This is the rear one of two doors that close the storage space in a robot's side. Users want to see what is inside without opening it.

Datum: x from the hinge pin toward the free edge, heights from the floor, outer face flush with the cabinet.
- Opening: heights 293 to 1,008 mm. The other door's edge is at x = 321.5.
- Two surface hinges at heights 404 and 899, each with two M4 screws 26 mm apart, at x = 15.5.
- Cam lock with a 19 mm barrel, 16 mm across its flats. Its cam turns up at x = 287.5, through a slot in a shelf at height 610; the barrel belongs about 20 mm under the shelf.
- A frame rail lies behind the door up to height 318, and a rubber buffer on the door meets it.
- A smoked pane will be cut to suit and taped on from inside.

Make 100 a year, plus 100 mirrored.

A flat sheet this tall would bow between lock and corners, so the free edge gets a flange. The leaf is 1.5 mm DC01, laser-cut, flanged and powder coated: 315.5 x 703 mm, which leaves 4 mm to the other door and 4 mm at the bottom.

The flange turns in 13 mm and runs from 324 to 992 mm. It starts above the frame rail, which it would otherwise hit before the door closed. The hinge side needs none, because the hinges tie it to the post.

The window is 155 x 400 mm with 20 mm corners, centred between the edges at 706 mm, so it stays clear of hinges and lock and leaves a flat rim for the tape. The lock's hole is at 588.5 mm, 20 mm under the 1.5 mm shelf, and has flats so the barrel can't turn. Four 5.4 mm holes take self-clinching M4 nuts, since 1.5 mm sheet is too thin for threads.

CAD program (CadQuery, mm):

```python
"""Tall door."""

import cadquery as cq

SHEET, BEND_R = 1.5, 1.5
CLINCH_HOLE = 5.4  # for M4 self-clinching nuts
CAB_Z = 275
FLOOR_T = 3
TUBE = 40
POST_Y = 470
MID_Y = -200
FRAME_Z = CAB_Z + FLOOR_T
DOOR_Z = 297
DOOR_TOP = 1000
DOOR_GAP = 4
HINGE_ARM = 15.5
HINGE_PITCH = 26
TALL_HINGES = (404, 899)
DOOR_MID = (POST_Y + MID_Y) / 2
DOOR_W = POST_Y - HINGE_ARM - DOOR_MID - DOOR_GAP
PANE = (155, 400)
PANE_Z = 706
PANE_R = 20
LOCK_D = 19
LOCK_FLATS = 16
LOCK_IN, LOCK_UNDER = 30, 20  # from the door's free edge, and under the rail or shelf that the cam turns up behind
SHELVES = (610, 800)
TALL_LOCK_Z = SHELVES[0] - SHEET - LOCK_UNDER


def plate(w, h, r, x, y):
    """A sheet with rounded corners, centred on (x, y), with its face at z = 0."""
    return (
        cq.Workplane("XY", origin=(x, y, 0))
        .rect(w, h)
        .extrude(-SHEET)
        .edges("|Z")
        .fillet(r)
    )


def lock_x(width):
    return width + DOOR_GAP / 2 - LOCK_IN


def barrel(x, y, play=0):
    at = cq.Workplane("XY", origin=(x, y, 0))
    flats = at.rect(LOCK_FLATS + play, 2 * LOCK_D).extrude(-SHEET)
    return at.circle((LOCK_D + play) / 2).extrude(-SHEET).intersect(flats)


def flange(free, low, high):
    """The bent strip at the free edge."""
    outer_r = BEND_R + SHEET
    return (
        cq.Workplane("XZ", origin=(0, low, 0))
        .moveTo(free, -13)
        .lineTo(free, -outer_r)
        .tangentArcPoint((free - outer_r, 0), relative=False)
        .lineTo(free - 8, 0)
        .lineTo(free - 8, -SHEET)
        .lineTo(free - outer_r, -SHEET)
        .tangentArcPoint((free - SHEET, -outer_r), relative=False)
        .lineTo(free - SHEET, -13)
        .close()
        .extrude(low - high)
    )


PANE_X = DOOR_W / 2 + DOOR_GAP / 2


def make_tall_door():
    """A flat leaf with a stiffening flange at its free edge."""
    edge, low, high = DOOR_GAP / 2, FRAME_Z + TUBE + 6, DOOR_TOP - 8
    free = DOOR_W + edge
    leaf = plate(DOOR_W, DOOR_TOP - DOOR_Z, 2, (edge + free) / 2, (DOOR_Z + DOOR_TOP) / 2)
    reliefs = (
        cq.Workplane("XY", origin=(free - 5, low - 2, -SHEET))
        .box(5, high - low + 4, SHEET, centered=False)
    )
    hinge_holes = (
        cq.Workplane("XY")
        .pushPoints([(HINGE_ARM, z + k * HINGE_PITCH / 2) for z in TALL_HINGES for k in (-1, 1)])
        .circle(CLINCH_HOLE / 2)
        .extrude(-SHEET)
    )
    return (
        leaf.cut(reliefs)
        .union(flange(free, low, high))
        .cut(hinge_holes)
        .cut(barrel(lock_x(DOOR_W), TALL_LOCK_Z, 0.3))
        .cut(plate(*PANE, PANE_R, PANE_X, PANE_Z))
    )


result = make_tall_door()
```
